Please draw the part that holds a welding torch under its wire feeder. The torch is a copper tube, 32 mm in diameter and upright. Its axis must stand 29 mm in front of the feeder plate's face, because the wire comes straight down that line.

The plate is 15 mm thick. It has two 9 mm holes, 28 mm either side of the torch's axis and level with each other, for M8 screws from behind. The tube's top end is 24.5 mm above those holes, and it should be gripped over a good length there.

Tube, tip, clamps and cable hang on it with about 5 kg. The welder slides the tube out from below, without tools, to change or clean it. Tube and plate are both live, so no insulation is needed here. 40 a year.

A solid block is the cheapest way to hold the tube parallel to the plate: one flat back and one bore, 29 mm apart. It is sawn from aluminium bar, 76 × 45 × 55 mm, then drilled in a jig. The tube's bore is drilled to 31 mm and bored out to size, because a drill alone cuts 0.1 to 0.3 mm too wide.

The bore is 32.1 mm, so the tube slides by hand yet tilts little over its 45 mm of grip. About 13 mm of metal stays behind it and 10 mm in front. The front carries an M8 thread for a hand screw, which pushes the tube against the back of the bore. With 1 kN from a hand-tight screw and a friction of 0.15 on both sides it holds 300 N, six times the torch's weight.

Two M8 threads, 18 mm deep, enter the back 28 mm either side of the axis and their drilled holes leave 9.6 mm of metal to the bore. Aluminium suits the light load and stays bare, since the block may be live.

CAD program (CadQuery, mm):

```python
"""Torch holder. z points forward from the feeder plate's face, and y up along the torch; the origin lies on that face, midway between the two screws."""

import cadquery as cq

PITCH = {4: 0.7, 5: 0.8, 6: 1, 8: 1.25, 10: 1.5, 12: 1.75, 16: 2, 20: 2.5}
CORE = {4: 3.3, 5: 4.2, 6: 5, 8: 6.8, 10: 8.5, 12: 10.2, 16: 14}
FEEDER_T = 15
FEED_ROLL_D = 40
WIRE_Z = 44
WIRE_X_AT = -FEED_ROLL_D / 2
HOLDER_Y = -82.5
HOLDER_SCREWS = [(WIRE_X_AT - 28, HOLDER_Y), (WIRE_X_AT + 28, HOLDER_Y)]
TORCH_D = 32
TORCH_HOLE = TORCH_D + 0.1


def drilled(d, depth):
    """Blind holes that end in the drill's point."""
    return (
        cq.Workplane("XZ")
        .polyline([(0, 0), (d / 2, 0), (d / 2, depth), (0, depth + 0.3 * d)])
        .close()
        .revolve(360, (0, 0), (0, 1))
    )


def tapped(d, depth):
    """Blind threads, drilled three pitches deeper."""
    thread = cq.Workplane("XY").circle(d / 2).extrude(depth)
    return thread.union(drilled(CORE[d], depth + 3 * PITCH[d]))


holder = (
    cq.Workplane("XY")
    .box(76, 45, 55, centered=(True, True, False))
    .faces(">Z")
    .workplane(origin=(0, 0, 55))
    .hole(8, 20)
)

torch = (
    cq.Workplane("XZ", origin=(0, 0, WIRE_Z - FEEDER_T))
    .circle(TORCH_HOLE / 2)
    .extrude(45 / 2, both=True)
)
holder = holder.cut(torch)

for x, _ in HOLDER_SCREWS:
    holder = holder.cut(tapped(8, 18).translate((x - WIRE_X_AT, 0, 0)))

result = holder
```
